The sloping console of a bench orbital shaker needs a front face that carries two controls and a display and keeps spills out.
- Datum: middle of the console's upper edge; x across, y up the slope, front face z = 0.
- Recess: 191 × 69 mm, centred at (0, −37.5), 3 deep, with a 3 mm ledge carrying 1 mm sealing tape.
- Potentiometers at (0, −36.5) and (64, −36.5): M10 bush 5.8 long, 2 mm nut, 1.5 mm O-ring, locating lug 1.4 high and 9.4 left of centre. Torque up to 80 N mm. Knobs are 36 across.
- Window: 49 × 19.5 × 1.5, at (−63.5, −34).
- Display board at z = −10.8, screwed at (−86, −17), (−23, −17) and (−23, −40). It carries the display module, 50.3 × 19 and 8 high, centred at (−65, −34).
- Tray below, screwed at (−60, −49) and (42, −43), z = −17.
- Fourteen timer marks, 25° apart, and a speed scale.
- Wiped with 70% ethanol; 1,000 a year.

One moulding in ABS V0 gives the bosses, window rebate and scales without further work.

The plate is 190.4 × 68.4 mm, which leaves at least 0.3 mm all round in the recess. Its rim is 2 mm thick, so on the 1 mm tape it lies flush. The middle is 3 mm: the 5.8 mm bush then stands 2.8 mm proud, enough for the 2 mm nut.

In the back, round each control's hole, a seat 1.15 mm deep squeezes the 1.5 mm O-ring by 0.35 mm. The lug sits in a blind hole, so it opens no path for water, and takes 80 / 9.4 = 8.5 N.

A rib 3 mm deep runs round the back to stiffen the plate. It is about 1.3 mm thick, less than half the plate, to limit sink marks. The bosses' screw holes run 1 mm into the plate for the same reason and leave at least 1.7 mm of skin.

The scales are sunk 0.3 mm at a radius of 22.5 mm, where the 36 mm knobs don't hide them.

The model, in FreeCAD:

```python
"""Fascia."""

import math

import FreeCAD as App
import Part
from FreeCAD import Vector

DRAFT = 1
FASCIA, FASCIA_Y, FASCIA_T, LEDGE = (191, 69), -37.5, 3, 3
TAPE_T = 1  # closed-cell tape, adhesive on both faces, seals the fascia to its ledge
WINDOW, WINDOW_AT, WINDOW_T = (49, 19.5), (-63.5, -34), 1.5
SPEED_AT, TIMER_AT, SCALE_R = (0, -36.5), (64, -36.5), 22.5
SCALE_START = -150
SPEED_END = 150
TIMER_STEP = 25
TIMER_MARKS = 14
TIMER_END = SCALE_START + TIMER_STEP * (TIMER_MARKS - 1)
CONTROL_LUG = 9.4
BUSH_RING = (13.9, 1.15)
TOWERS = [(-60, -49), (42, -43)]
TOWER_Z = -17
DISPLAY_Z = -10.8
MODULE, MODULE_AT = (50.3, 19, 8), (WINDOW_AT[0] - 1.5, WINDOW_AT[1])  # the display module
DISPLAY_HOLES = [(-86, -17), (-23, -17), (-23, -40)]


def rectangle(length, width, at, z):
    x, y = at[0] - length / 2, at[1] - width / 2
    return Part.makePolygon([
        Vector(x, y, z),
        Vector(x + length, y, z),
        Vector(x + length, y + width, z),
        Vector(x, y + width, z),
        Vector(x, y, z),
    ])


def drafted_block(length, width, at, z, height, draft):
    """Block from z to z + height that narrows by the draft angle on each side."""
    inset = 2 * abs(height) * math.tan(math.radians(draft))
    start = rectangle(length, width, at, z)
    end = rectangle(length - inset, width - inset, at, z + height)
    return Part.makeLoft([start, end], True, True)


def drafted_pin(radius, at, z, height, draft):
    """Round pin from z to z + height that narrows by the draft angle."""
    end_radius = radius - abs(height) * math.tan(math.radians(draft))
    direction = Vector(0, 0, 1 if height > 0 else -1)
    return Part.makeCone(radius, end_radius, abs(height), Vector(at[0], at[1], z), direction)


def polar(centre, radius, angle):
    a = math.radians(angle)
    return Vector(centre[0] + radius * math.cos(a), centre[1] + radius * math.sin(a), 0)


rim = FASCIA_T - TAPE_T
centre = (0, FASCIA_Y)
fascia = drafted_block(FASCIA[0] - 0.6, FASCIA[1] - 0.6, centre, -rim, rim, DRAFT)

# back and stiffening rib
back, recess = [
    drafted_block(
        FASCIA[0] - 2 * (LEDGE + rib) - 0.6,
        FASCIA[1] - 2 * (LEDGE + rib) - 3,
        centre, z, -FASCIA_T - 3 - z, draft,
    )
    for z, rib, draft in ((-rim, 0, DRAFT), (-FASCIA_T, 1.3, -DRAFT))
]
fascia = fascia.fuse(back).cut(recess)

bosses, cuts = [], []
for places, end in ((TOWERS, TOWER_Z), (DISPLAY_HOLES, DISPLAY_Z)):  # bosses
    for at in places:
        bosses.append(drafted_pin(3.1, at, -FASCIA_T, end + FASCIA_T, DRAFT))
        cuts.append(drafted_pin(1.2, at, end, 1 - FASCIA_T - end, DRAFT / 2))
fascia = fascia.multiFuse(bosses).removeSplitter()

for size, depth in (((WINDOW[0] + 0.6, WINDOW[1] + 0.6), WINDOW_T), ((WINDOW[0] - 2.6, WINDOW[1] - 3.5), FASCIA_T)):
    cuts.append(drafted_block(size[0], size[1], WINDOW_AT, 0, -depth, DRAFT))

# room for the module's face
cuts.append(Part.makeBox(
    MODULE[0] + 1, MODULE[1] + 1, 1,
    Vector(
        MODULE_AT[0] - (MODULE[0] + 1) / 2,
        MODULE_AT[1] - (MODULE[1] + 1) / 2,
        DISPLAY_Z + MODULE[2] + 0.3 - 1,
    ),
))

for x, y in (SPEED_AT, TIMER_AT):  # bush, O-ring and a blind hole for the lug
    base = Vector(x, y, -FASCIA_T)
    cuts.append(Part.makeCone(5.1, 5.15, FASCIA_T, base))
    cuts.append(Part.makeCylinder(BUSH_RING[0] / 2, BUSH_RING[1], base))
    cuts.append(Part.makeCylinder(1.2, 1.6, base + Vector(-CONTROL_LUG, 0, 0)))

# scales
down = Vector(0, 0, -1)
first = 90 - SPEED_END + 10
last = first + SPEED_END - SCALE_START - 25
middle = (first + last) / 2
inner, outer = SCALE_R - 0.5, SCALE_R + 0.5
first_cap = polar(polar(SPEED_AT, SCALE_R, first), 0.5, first - 90)
last_cap = polar(polar(SPEED_AT, SCALE_R, last), 0.5, last + 90)
slot = Part.Wire([
    Part.Arc(polar(SPEED_AT, outer, first), polar(SPEED_AT, outer, middle), polar(SPEED_AT, outer, last)).toShape(),
    Part.Arc(polar(SPEED_AT, outer, last), last_cap, polar(SPEED_AT, inner, last)).toShape(),
    Part.Arc(polar(SPEED_AT, inner, last), polar(SPEED_AT, inner, middle), polar(SPEED_AT, inner, first)).toShape(),
    Part.Arc(polar(SPEED_AT, inner, first), first_cap, polar(SPEED_AT, outer, first)).toShape(),
])
cuts.append(Part.Face(slot).extrude(down * 0.3))
cuts.append(Part.makeCylinder(1, 0.3, polar(SPEED_AT, SCALE_R, 90 - SCALE_START), down))
for i in range(TIMER_MARKS):
    mark = polar(TIMER_AT, SCALE_R, 90 - TIMER_END + i * TIMER_STEP)
    cuts.append(Part.makeCylinder(0.9, 0.3, mark, down))

for tool in cuts:
    fascia = fascia.cut(tool)

result = fascia.removeSplitter()
Part.show(result)
```
